Two jaw levers of a miniature gripper are pulled and pushed through one cross pin in the piston rod. Take the middle of the rod's tongue as datum.

- The tongue is 2 mm thick with a 2.0 mm hole.
- On each side runs a roller of 4 mm diameter, 2.03 mm bore and 2.1 mm length. Both must turn freely and stay on.
- The pin is fitted through the tongue by hand, with one roller already on it.
- Each roller carries up to 36 N at proof pressure. In use the load reverses, at 120 cycles a minute.
- The pin works inside a round space of 5.2 mm radius about the datum.
- One per gripper, 3,000 a year.

Rollers turn directly on this pin, so it needs a hard, smooth surface. It is turned from 420 stainless, hardened to 54 HRC and ground to 1.99 mm, which slips into the tongue with 0.01 mm of play.

A head of 3.2 x 0.6 mm keeps one roller, and a bought E-clip in a 1.5 mm groove keeps the other. Between them lie 6.5 mm for a stack of 6.2 mm, so the rollers are not pinched. The groove stands outside the loaded length.

A roller's force acts 1.15 mm from the tongue's face: 36 x 1.15 / 0.77 = 54 MPa in bending, low for hardened steel. Beyond the groove 1 mm of pin remains. Its far edge lies 4.8 mm from the datum, inside the 5.2 mm space.

CAD program (CadQuery, mm):

```python
"""Centre pin. The head's outer face lies at z = 0 and the shank runs along +z; the middle of the rod's tongue, the brief's datum, is at z = 3.85."""

import cadquery as cq

SLIP = 0.01  # play of the centre pin in the rod
BREAK = 0.2  # chamfer on edges, small pins and holes
PIN_D = 2  # all rollers run on this size
PIN_HEAD_D, PIN_HEAD_L, PIN_GRIP, PIN_TAIL = 3.2, 0.6, 6.5, 1  # centre pin
E_CLIP_D = 1.5
E_CLIP_SLOT = 0.45


def gland(at, d, floor, width):
    """The four corners of a groove in a diameter d."""
    return [(d / 2, at), (floor / 2, at), (floor / 2, at + width), (d / 2, at + width)]


def centre_pin_outline():
    shank, groove = PIN_D - SLIP, PIN_HEAD_L + PIN_GRIP
    end = groove + E_CLIP_SLOT + PIN_TAIL
    return [(0, 0), (PIN_HEAD_D / 2, 0), (PIN_HEAD_D / 2, PIN_HEAD_L), (shank / 2, PIN_HEAD_L), *gland(groove, shank, E_CLIP_D, E_CLIP_SLOT),
            (shank / 2, end - BREAK), (shank / 2 - BREAK, end), (0, end)]


result = cq.Workplane("XZ").polyline(centre_pin_outline()).close().revolve(360, (0, 0), (0, 1))
```
